Output flange and hollow shaft of a flat joint motor, carried by another joint, so weight counts. Depths in mm start at the output face.
- Arm plate: four M3 on Ø22, entering 4, and a Ø16.6 spigot 2.5 long.
- An 11 mm cable bundle passes through.
- Two bearings, bore 17, width 4, start at 5.6 and 11.7 with a spacer between; touch only their inner rings (Ø18.8). An M17×0.5 nut behind, from 15.7 to 17.6, clamps them with 1,700 N.
- Steel magnet ring: bore Ø46.5, counterbored Ø48 to depth 1.5. Inside it, 28 magnets 4 wide start at 4.3, inner faces at radius 21.8; space them evenly.
- Fixed parts: winding from 3.3, radius 15 to 21; core from 4.8, bore radius 13.2 at its flat; bearing tube from 5.6.
- 293 N sideways at the face, 0.45 N·m torque.
- Make 1,500 a year.

Flange and shaft are one piece, so the arm's seat and the bearings share an axis. Aluminium 6061-T6 keeps it light; it is turned from bar, then milled, tapped and anodised.

The journal is Ø16.99, a slip fit, and the nut's clamping holds the inner rings. The bore is 14.6. At the thread's root about 43 mm² remains, so 1,700 N gives 39 MPa. In bending at the front bearing, 293 N × 7.6 mm over 219 mm³ gives 10 MPa.

The output holes need depth, so the middle is thickened to 5.3 by a Ø25.9 cap that turns inside the core's bore, 0.25 clear of its flat. The holes end flat at 4.75, so a long screw bottoms before it reaches the bearing. Further out the plate is 2.0 thick and clears the winding by 1.3.

A Ø46.55 spigot presses into the steel ring with 0.05 interference. Its edge has 28 pockets, 4.1 wide and 0.5 deep, which space the magnets and take their torque.

The part in FreeCAD (millimetres):

```python
"""Rotor hub."""

import FreeCAD as App
import Part
from FreeCAD import Vector

CHAMFER = 0.5
LEAD_IN = 0.3
EDGE = 0.1
GLUE = 0.05  # bond line
MOUNT_D, MOUNT_PITCH, MOUNT_DEPTH = 3.0, 0.5, 4.0
MOUNT_DRILL_D = 2.5
OUTPUT_DRILL_DEPTH = MOUNT_DEPTH + 1.5 * MOUNT_PITCH  # blind, with a flat floor that keeps screws and chips off the bearing
MOUNTS = 4
OUTPUT_CIRCLE_R = 22 / 2
JOURNAL_R = 8.5
SHAFT_R = JOURNAL_R - 0.005  # slip fit, clamped; it closes to line to line at 70 C
FRONT_BEARING_Z = 5.6
HUB_R = 23.95
PILOT_R, PILOT_DEPTH = 8.3, 3.0
BORE_R, BORE_CHAMFER = 7.3, 0.2
FLANGE_Z, PLATE_Z = 1.5, 2.0
BOSS_R, BOSS_Z = 14.0, 3.9  # it clears a stator stack of the thickest strip, with its bond lines
CAP_R, CAP_Z = 12.95, FRONT_BEARING_Z - 0.3  # the floor of the output holes; it turns inside the stator's bore
COMB_Z = 4.8
SHOULDER_R = 9.3
SHAFT_END_Z = 17.6
RING_BORE_R = 23.25
SPIGOT_R, SPIGOT_END_Z = RING_BORE_R + 0.025, 4.0  # pressed, 0.05 on the diameter, and bonded at the flange
POLES = 28
STATOR_R, AIR_GAP = 21.5, 0.3
MAGNET_R = STATOR_R + AIR_GAP
MAGNET_W = 4.0
MAGNET_Z = 4.3
MAGNET_SEAT_W = MAGNET_W + 2 * GLUE

Z_AXIS = Vector(0, 0, 1)


def section(points):
    """The half section of a round piece, from (radius, z) corners."""
    corners = [Vector(r, 0, z) for r, z in points]
    return Part.Face(Part.makePolygon(corners + corners[:1]))


def blind_hole(d, depth, drill_d, drill_depth):
    """A tapped blind hole that goes up from z = 0."""
    thread = Part.makeCylinder(d / 2, depth)
    drill = Part.makeCylinder(drill_d / 2, drill_depth)
    return thread.fuse(drill).removeSplitter()


def polar(shape, count):
    """Copies of a shape, evenly spaced around the Z axis."""
    return [shape.rotated(Vector(0, 0, 0), Z_AXIS, i * 360 / count) for i in range(count)]


output_hole = blind_hole(MOUNT_D, MOUNT_DEPTH, MOUNT_DRILL_D, OUTPUT_DRILL_DEPTH)
output_hole.translate(Vector(OUTPUT_CIRCLE_R, 0, 0))

hub = section([
    (PILOT_R + CHAMFER, 0), (HUB_R - EDGE, 0), (HUB_R, EDGE), (HUB_R, FLANGE_Z), (SPIGOT_R, FLANGE_Z),
    (SPIGOT_R, SPIGOT_END_Z), (SPIGOT_R - LEAD_IN, COMB_Z), (MAGNET_R, COMB_Z),
    (MAGNET_R, PLATE_Z), (BOSS_R, PLATE_Z), (BOSS_R, BOSS_Z), (CAP_R, BOSS_Z), (CAP_R, CAP_Z), (SHOULDER_R, CAP_Z),
    (SHOULDER_R, FRONT_BEARING_Z), (SHAFT_R, FRONT_BEARING_Z), (SHAFT_R, SHAFT_END_Z - LEAD_IN),
    (SHAFT_R - LEAD_IN, SHAFT_END_Z), (BORE_R + BORE_CHAMFER, SHAFT_END_Z), (BORE_R, SHAFT_END_Z - BORE_CHAMFER),
    (BORE_R, PILOT_DEPTH + BORE_CHAMFER), (BORE_R + BORE_CHAMFER, PILOT_DEPTH), (PILOT_R, PILOT_DEPTH), (PILOT_R, CHAMFER),
]).revolve(Vector(0, 0, 0), Z_AXIS, 360)

# a comb that spaces the magnets and takes their torque
magnet_seat = Part.makeBox(
    MAGNET_W, MAGNET_SEAT_W, COMB_Z - MAGNET_Z,
    Vector(MAGNET_R - MAGNET_W / 2, -MAGNET_SEAT_W / 2, MAGNET_Z),
)
hub = hub.cut(polar(magnet_seat, POLES))
hub = hub.cut(polar(output_hole, MOUNTS))

result = hub.removeSplitter()
Part.show(result)
```
